Between a robot's swing arm and its right-angle gearhead we need a piece that keeps both on the wheel shaft's axis. The arm has a 42 H7 bore whose bearing starts 2 mm inside its face, a rounded end of 44 mm radius, and four M6 screws coming through on a 72 mm circle. The gearhead has a 50 mm pilot, 2.5 mm high, and four M6 threads on a 64 mm circle, turned 45° from the arm's screws. A shaft with a 26 mm collar turns through the middle. Peak torque is 56 N·m, either way, in a base that gets floor spray. There are two per robot, 40 a year.

Concentricity decides the process: both centring diameters are turned, from 6061 bar, 88 mm across to match the arm's end and 14 mm thick.

A 41.96 mm spigot enters the arm's bore. It ends 1.85 mm in, so it retains the bearing's outer ring with 0.15 mm of float and never squeezes it. On the other face a 50 mm recess, 3.5 mm deep, takes the gearhead's pilot. The 36 mm bore clears the turning collar by 5 mm all round.

The gearhead goes on first. Its screw heads sink into 6.5 mm counterbores, so they lie below the face that meets the arm. The arm's screws then run into M6 threads in the adapter itself.

At 56 N·m each gearhead screw's share is 56 / 0.032 / 4 = 438 N, which the clamped faces carry by friction. Bare 6061 stands up to the spray.

The model, in CadQuery:

```python
"""Adapter."""

import cadquery as cq

ARM_HUB_R = 44
BEARING_D = 42
BEARING_LIP = 36
BEARINGS_Z, END_FLOAT = (2, 44), 0.15
ADAPTER_T, ADAPTER_PCD, GEAR_PCD, GEAR_PILOT, ADAPTER_SINK = 14, 72, 64, 50, 6.5

spigot, recess, lip, end = BEARING_D / 2 - 0.02, GEAR_PILOT / 2, BEARING_LIP / 2, BEARINGS_Z[0] - END_FLOAT
adapter = (
    cq.Workplane("XZ")
    .polyline([
        (lip, end), (spigot - 0.3, end), (spigot, end - 0.3), (spigot, 0),
        (ARM_HUB_R - 0.5, 0), (ARM_HUB_R, -0.5), (ARM_HUB_R, 0.5 - ADAPTER_T),
        (ARM_HUB_R - 0.5, -ADAPTER_T), (recess + 0.5, -ADAPTER_T), (recess, 0.5 - ADAPTER_T),
        (recess, 3.5 - ADAPTER_T), (lip, 3.5 - ADAPTER_T),
    ])
    .close()
    .revolve(360, (0, 0, 0), (0, 1, 0))
    .copyWorkplane(cq.Workplane("XY"))
    .polarArray(ADAPTER_PCD / 2, 0, 360, 4)
    .hole(6)
    .copyWorkplane(cq.Workplane("XY"))
    .polarArray(GEAR_PCD / 2, 45, 360, 4)
    .cboreHole(6.6, 11, ADAPTER_SINK)
)

result = adapter
```
